Datum: screw axis, in the inner face of an aluminium bearing block.
- The part clamps the outer rings of two thrust bearings against a shoulder deep in the block.
- Bearings: 26 mm outside, with inner rings 15 mm across. The near ring lies 1.5 mm below the face, and the pair may be up to 0.5 mm under width.
- The inner rings turn; they and the seals must not be touched. The seals reach out to 21.5 mm across and lie 0.3 mm below the outer rings' faces. A 14 mm shaft collar passes through, and the screw's 16 mm thread begins 7 mm from the face.
- M3 threads at (±17.5, ±4), 8 mm deep, tightened to 0.6 N·m.
- Pull on the screw: 883 N, reversing.
- Room: 18.8 mm radius all round; to each side, as far as 22 mm, up to 10 mm above and below the axis.
- 800 a year, in a greased, closed housing.

When the screw is pulled inward, only this part holds it. Four M3 screws at 0.6 N·m clamp with about 4 × 0.6 / (0.2 × 0.003) = 4 kN, well above 883 N.

All of that force has to reach the rings, so the flange must never touch the block. A 25.9 mm spigot, 2.3 mm long, presses on the outer ring and holds the flange 0.8 mm off the face. With a pair that is 0.5 mm narrow, 0.3 mm is still left.

The flange is 5 mm thick, 16 mm in radius, with wings to ±21.5 mm for the screws. C45 steel is three times as stiff as aluminium at that thickness. A 21 mm relief clears the inner ring and all but the rim of the seal, which lies 0.3 mm below the pressing face; a 15 mm bore clears the collar. The flange ends 5.8 mm from the face, before the thread begins. It is milled from flat bar, with spigot and pressing face in one set-up, then blackened.

The model, in CadQuery:

```python
"""Bearing retainer. Its origin is the face that presses on the outer rings."""

import cadquery as cq

CLEAR = {2.5: 2.9, 3: 3.4, 4: 4.5, 5: 5.5}
LEAD_IN = 0.3
ARCH_ROOT = 4.5
THRUST_D = 26
THRUST_Y = -1.5
RETAINER_T, RETAINER_R, RETAINER_X, RETAINER_Z = 5, 16, 21.5, 8
RETAINER_GAP = 0.8  # under its flange, so that it still clamps a matched pair that is 0.5 under width
RETAINER_SCREW_X = 17.5
RETAINER_SCREW_Z = 4
RETAINER_SPIGOT_D, RETAINER_RELIEF_D, RETAINER_RELIEF_H, RETAINER_BORE = THRUST_D - 0.1, 21, 2, 15


def across(y):
    """The section plane at y: sketch x is x, sketch y is z, and it looks toward -y, into the block."""
    return cq.Workplane("XZ", origin=(0, y, 0))


def winged_flange(y, radius, half_w, half_h, thickness):
    """A round flange with two wings for the screws."""
    wings = across(y).rect(2 * half_w, 2 * half_h).extrude(-thickness).edges("|Y").fillet(3)
    return (
        across(y)
        .circle(radius)
        .extrude(-thickness)
        .union(wings)
        .edges("|Y")
        .filter(lambda e: abs(e.Center().x) < radius and abs(abs(e.Center().z) - half_h) < 0.01)
        .fillet(ARCH_ROOT)
    )


spigot_l = RETAINER_GAP - THRUST_Y
spigot = across(0).circle(RETAINER_SPIGOT_D / 2).extrude(-spigot_l).faces("<Y").edges().chamfer(LEAD_IN)

result = (
    winged_flange(spigot_l, RETAINER_R, RETAINER_X, RETAINER_Z, RETAINER_T)
    .union(spigot)
    .copyWorkplane(across(0))
    .pushPoints([(0, 0)])
    .cboreHole(RETAINER_BORE, RETAINER_RELIEF_D, RETAINER_RELIEF_H)
    .copyWorkplane(across(spigot_l))
    .pushPoints([(x, z) for x in (-RETAINER_SCREW_X, RETAINER_SCREW_X) for z in (-RETAINER_SCREW_Z, RETAINER_SCREW_Z)])
    .hole(CLEAR[3])
)
```
